Water jets must not get under the keypad housing on a mower's lid. This seal lies between the two. Positions count from the housing's middle.

- The housing's wall stands on an outline of 149.6 x 97.6 mm with 14.8 mm corners and is 2.6 mm thick.
- When screwed down, the wall's foot is 1.7 mm above the lid.
- The lid's seat is flat. A step rises round it, at least 2 mm outside a line of 148 x 96 mm.
- Inside, keep clear of four 8 mm bosses at (±63, ±36), which touch the lid, and of a 20 mm cable hole at (-58, 0).
- Plastic on both sides, so the closing force must stay low.
- Outdoors for years, hot and cold. 10,000 a year.

The low closing force calls for sponge, not solid rubber. I take closed-cell EPDM, which doesn't soak up water and stands weather. At 2.5 mm thick, the 1.7 mm gap squeezes it by 32%, enough to follow a moulded surface.

It is a flat frame, so a steel-rule die cuts it from sheet in one stroke, with no mould to pay for. The band is 6 mm wide, more than twice the wall, because a narrower sponge ring stretches in the hand and may miss the wall when laid.

Outside, it stands 0.6 mm beyond the wall and stops at least 0.6 mm short of the lid's step. The rest of the width goes inward. The opening is 138.8 x 86.8 mm with 9.4 mm corners, which clears the cable hole by 1.4 mm and the bosses by a little more.

The part in CadQuery (millimetres):

```python
"""Pod gasket."""

import cadquery as cq

POD_L, POD_W, POD_R = 148, 96, 14

GASKET_EDGES = (-1.4, 4.6)
GASKET_T = 2.5


def pod_plate(inset, thickness):
    """The pod's plan with its corners rounded, moved inward by inset."""
    return (
        cq.Workplane("XY")
        .rect(POD_L - 2 * inset, POD_W - 2 * inset)
        .extrude(thickness)
        .edges("|Z")
        .fillet(POD_R - inset)
    )


def make_pod_gasket():
    outer, inner = GASKET_EDGES
    return pod_plate(outer, GASKET_T).cut(pod_plate(inner, GASKET_T))


result = make_pod_gasket()
```
